At the end of a valve's stem, this button pushes two 0.1 mm metal diaphragms onto a soft seat ring, 4.8 to 7 mm across, with up to 265 N, a million times a year at up to 150 °C. It touches the dry back of the diaphragms, never the gas, and must not dent or wear them. Measured up from the lowest point of its face, the stem's 9.0 mm pocket has its floor at 3.0 mm and ends at 0.7 mm in a thin lip that can be bent inward; 3,000 a year are needed.

The diaphragms are thin and must not be marked, so the button is polyimide, a plastic that carries load at 150 °C. Over the seat's 20.4 mm² the pressure is 265 / 20.4 = 13 MPa.

The face is a crown of 45 mm radius, so the sheets bend over a smooth curve and not an edge. It rises 0.14 mm at the seat's 7 mm crest. A 0.5 mm radius rounds its rim, and the crown still reaches past 7 mm.

The back is 8.94 mm across, a close fit in the pocket, and the height is 3 mm. Below a shoulder at 1.3 mm the side tapers in to 7.8 mm, which gives the stem's lip something to close over. A chamfer at the back eases it into the pocket. All of this is round, so it is turned from rod.

CAD program (CadQuery, mm):

```python
"""Button."""

import math

import cadquery as cq

EDGE = 0.2
BUTTON_D, BUTTON_H, BUTTON_SHOULDER = 8.94, 3, 1.3
CROWN_D, CROWN_R, CROWN_ROUND = 7.8, 45, 0.5


def crown(d):
    """Rise of the button's face at a diameter."""
    return d**2 / (8 * CROWN_R)


# The face is an arc that leaves the axis level; its chord climbs at half its sweep
chord_angle = math.atan2(crown(CROWN_D), CROWN_D / 2)
mid_x = CROWN_D / 4 / math.cos(chord_angle)
face_mid = (mid_x, mid_x * math.tan(chord_angle / 2))

result = (
    cq.Workplane("XZ")
    .moveTo(0, 0)
    .threePointArc(face_mid, (CROWN_D / 2, crown(CROWN_D)))
    .lineTo(BUTTON_D / 2, BUTTON_SHOULDER)
    .lineTo(BUTTON_D / 2, BUTTON_H)
    .lineTo(0, BUTTON_H)
    .close()
    .revolve(360, (0, 0, 0), (0, 1, 0))
    # the crown's rim is the smallest circle
    .edges(cq.selectors.RadiusNthSelector(0))
    .fillet(CROWN_ROUND)
    .faces(">Z")
    .edges()
    .chamfer(2 * EDGE)
)
```
